This is the top deck of a spraying drone's body: it ties four arm clamps together and carries the electronics. From its centre, with y forward, each diagonal has clamp blocks at 157.3 and 196.3 mm, each with two M4 threads 16 mm apart across the diagonal. M4 pillars stand below at (0, 147), (±66, −147), (±147, 0) and (±66, ±66). M3 cover posts stand on top at (±92, ±92). M3 screws with 5.7 mm heads are driven from above into a circuit board below, at (±46, ±46), and the board's side plugs, outward from x = ±52, must be reachable. Modules of 72 × 46, 54 × 40 and 46 × 40 mm sit at y = 0, 62 and 116. The cover leaves 334 mm square with 55 mm corner radii. An arm brings up to 63 N m of bending to its clamps. We need 300 a year.

Everything here is a hole or an edge in one plane, so I laser-cut it from 2 mm 6061-T6 sheet and anodise it. The outline is 328 mm square with 52 mm corners, which leaves 3 mm to the cover at the corners; between them the edges are set back by another 7 mm.

The arms load the diagonals, so the metal stays there: webs about 40 mm wide near the centre and 57 mm farther out. Between them I cut windows at both sides and at the tail. They save mass, and the side ones let fingers reach the board's plugs. At the nose, a 64 mm bridge stays in the middle of the window, because the two smaller modules need a floor there.

The M4 screws get 4.5 mm holes and the posts 3.4 mm. Over the board's screws the holes are 7 mm, so that a 5.7 mm head and its key pass through.

The model, in CadQuery:

```python
"""Upper plate. A bridge across the nose's window carries the two smaller modules."""

import math
import cadquery as cq

CLEAR = {3: 3.4, 4: 4.5, 5: 5.5, 6: 6.6}
ARM_ANGLES = (225, 315, 45, 135)  # tail left, tail right, nose right, nose left
PLATE_T = 2
PLATE_W = 328
PLATE_R = 52
WAIST_L, WAIST_IN = 180, 7  # between the corners the edges are set back
WINDOW_IN, WINDOW_OUT, WINDOW_WEB, WINDOW_R, BRIDGE_W = 60, 139, 28, 8, 64
SPACER_EDGE = 147
SPACER_IN = 66
POST_X = 92
POST_Y = 92
EYE_SPOTS = [(SPACER_EDGE, 0), (-SPACER_EDGE, 0)]
SPACER_SPOTS = [(0, SPACER_EDGE), (SPACER_IN, -SPACER_EDGE), (-SPACER_IN, -SPACER_EDGE), *[(i * SPACER_IN, j * SPACER_IN) for i in (1, -1) for j in (1, -1)]]
DRIVER_HOLE = 7  # round the board's screws; the board slides out between the tail's spacers
POST_SPOTS = [(i * POST_X, j * POST_Y) for i in (1, -1) for j in (1, -1)]
CORNER, BOLT_SQUARE = 125, 39
CROWN_SCREWS = 16
CORNER_R = CORNER * math.sqrt(2)
SADDLE_RS = (CORNER_R - BOLT_SQUARE / 2, CORNER_R + BOLT_SQUARE / 2)
CROWN_SPOTS = [
    (
        r * math.cos(math.radians(angle)) - side * CROWN_SCREWS / 2 * math.sin(math.radians(angle)),
        r * math.sin(math.radians(angle)) + side * CROWN_SCREWS / 2 * math.cos(math.radians(angle)),
    )
    for angle in ARM_ANGLES
    for r in SADDLE_RS
    for side in (1, -1)
]
BOARD_SPOTS = [(i * 46, j * 46) for i in (1, -1) for j in (1, -1)]

web = WINDOW_WEB
window = (
    cq.Workplane("XY")
    .polyline([(WINDOW_IN, web - WINDOW_IN), (WINDOW_OUT, web - WINDOW_OUT + 12), (WINDOW_OUT, WINDOW_OUT - web - 12), (WINDOW_IN, WINDOW_IN - web)])
    .close()
    .extrude(PLATE_T)
    .edges("|Z")
    .fillet(WINDOW_R)
)

corners = [(BRIDGE_W / 2, WINDOW_IN), (WINDOW_OUT - WINDOW_WEB - 12, WINDOW_OUT), (BRIDGE_W / 2, WINDOW_OUT)]
nose_window = cq.Workplane("XY").polyline(corners).close().extrude(PLATE_T).edges("|Z").fillet(WINDOW_R)

plate = (
    cq.Workplane("XY")
    .rect(PLATE_W, PLATE_W)
    .extrude(PLATE_T)
    .edges("|Z")
    .fillet(PLATE_R)
)
waists = (
    cq.Workplane("XY")
    .polarArray(PLATE_W / 2 + PLATE_R - WAIST_IN, 0, 360, 4)
    .slot2D(WAIST_L + PLATE_R, 2 * PLATE_R, 90)
    .extrude(PLATE_T)
)
plate = plate.cut(waists)
for angle in (0, 180, 270):
    plate = plate.cut(window.rotate((0, 0, 0), (0, 0, 1), angle))
plate = plate.cut(nose_window).cut(nose_window.mirror("YZ"))

bolt_holes = cq.Workplane("XY").pushPoints(CROWN_SPOTS + SPACER_SPOTS + EYE_SPOTS).circle(CLEAR[4] / 2).extrude(PLATE_T)
small_holes = cq.Workplane("XY").pushPoints(POST_SPOTS).circle(CLEAR[3] / 2).extrude(PLATE_T)
driver_holes = cq.Workplane("XY").pushPoints(BOARD_SPOTS).circle(DRIVER_HOLE / 2).extrude(PLATE_T)

result = plate.cut(bolt_holes).cut(small_holes).cut(driver_holes)
```
